Job: close the open end of a toothed belt pulley, and pass the pulley's torque to a plastic liner that turns a square shaft. Take the axis in the pulley's end face as datum.

- Belt: 10 mm wide in an 11.5 mm face, 35.8 mm across its back. It must not climb off.
- Pulley: four M2.5 threads on a 12 mm radius at 0°, 90°, 180° and 270°.
- Liner, flush with that face: four plastic pegs, 3.08 mm across and 1.2 mm high, on an 11 mm radius at 45° and every 90° on. Four M1.6 screws on an 8 mm radius at 0° and every 90°.
- Shaft: 12 mm square, its faces toward 0°, 90°, 180° and 270°, passing through.
- A flat 30 mm disc is clamped on the outside.
- A sensor reads one mark on the rim, at 270°.

The housing leaves a radius of 22 mm. Torque in a stall is 2.85 N m. 1,700 a year, indoors.

The outline carries nearly every feature, so the flange is laser-cut from 1.52 mm aluminium sheet. At 40 mm across it stands 2.1 mm above the belt's back and keeps 2 mm from the housing.

On the belt's side the outer 2 mm are bevelled by 0.4 mm, which leads a wandering belt back in instead of letting it rub on an edge. The lathe cuts this after the laser.

Each peg carries 2.85 / (4 × 0.011) = 65 N. Laser edges are too rough for a press fit, so the four peg holes are drilled and reamed to 3 mm, for 0.08 mm of interference. The sheet is thicker than the pegs are high, so the disc outside lies flat.

The middle opening is 13 mm square and clears the shaft by 0.5 mm a side. Notches run out from it for the M1.6 screws. A notch in the rim, 3 mm wide and 1.5 mm deep, is the sensor's mark.

The model, in build123d:

```python
"""Pulley flange. Origin: the middle of the belt's side."""

import math
from build123d import *

CLEAR = {1.6: 1.8, 2: 2.2, 2.5: 2.7, 4: 4.5, 5: 5.5}
SLEEVE_RIM_D = 40
RIM_BEVEL_W, RIM_BEVEL_H = 2, 0.4  # leads the belt in between the pulley's flanges
INDEX_W, INDEX_DEPTH = 3, 1.5  # notch in the rim, the sensor's mark
PEG_R = 11
PEG_HOLE_D = 3
LINER_SETTING = 5  # degrees each way, for the slots of an "upper" disc; not used in this flange
RIM_T = 1.52
DISC_SQUARE, DISC_SQUARE_R = 13, 1.5
DISC_SCREW = 2.5
DISC_SCREW_R = {"upper": 12.25, "lower": 12}
LINER_SCREW = 1.6
LINER_SCREW_R = 8


def polar(radius, degrees):
    return radius * math.cos(math.radians(degrees)), radius * math.sin(math.radians(degrees))


def ring_points(radius, start=0):
    return [polar(radius, start + 90 * k) for k in range(4)]


def rim_bevel(face_z):
    """Section of the bevel on a flange of the pulley, whose belt side looks down from that height."""
    edge = SLEEVE_RIM_D / 2
    with BuildSketch(Plane.XZ) as bevel:
        Polygon((edge - RIM_BEVEL_W, face_z), (edge, face_z), (edge, face_z + RIM_BEVEL_H), align=None)
    return bevel.sketch


def disc_sketch(diameter, end):
    with BuildSketch() as disc:
        Circle(diameter / 2)
        RectangleRounded(DISC_SQUARE, DISC_SQUARE, DISC_SQUARE_R, mode=Mode.SUBTRACT)
        with PolarLocations(0, 2, angular_range=180):  # notches for the liner's screws
            SlotCenterToCenter(2 * LINER_SCREW_R, CLEAR[LINER_SCREW], mode=Mode.SUBTRACT)
        with PolarLocations(DISC_SCREW_R[end], 4):
            if end == "upper":
                SlotCenterToCenter(DISC_SCREW_R[end] * math.radians(2 * LINER_SETTING), CLEAR[DISC_SCREW], rotation=90, mode=Mode.SUBTRACT)
            else:
                Circle(CLEAR[DISC_SCREW] / 2, mode=Mode.SUBTRACT)
    return disc.sketch


def flange_sketch():
    plain = disc_sketch(SLEEVE_RIM_D, "lower")
    with BuildSketch() as flange:
        add(plain)
        with Locations((0, -SLEEVE_RIM_D / 2)):
            Rectangle(INDEX_W, 2 * INDEX_DEPTH, mode=Mode.SUBTRACT)
    return flange.sketch


outline, bevel = flange_sketch(), rim_bevel(0)
with BuildPart() as flange:
    extrude(outline, amount=RIM_T)
    revolve(bevel, Axis.Z, mode=Mode.SUBTRACT)
    with Locations(*ring_points(PEG_R, 45)):
        Hole(PEG_HOLE_D / 2)

result = flange.part
```
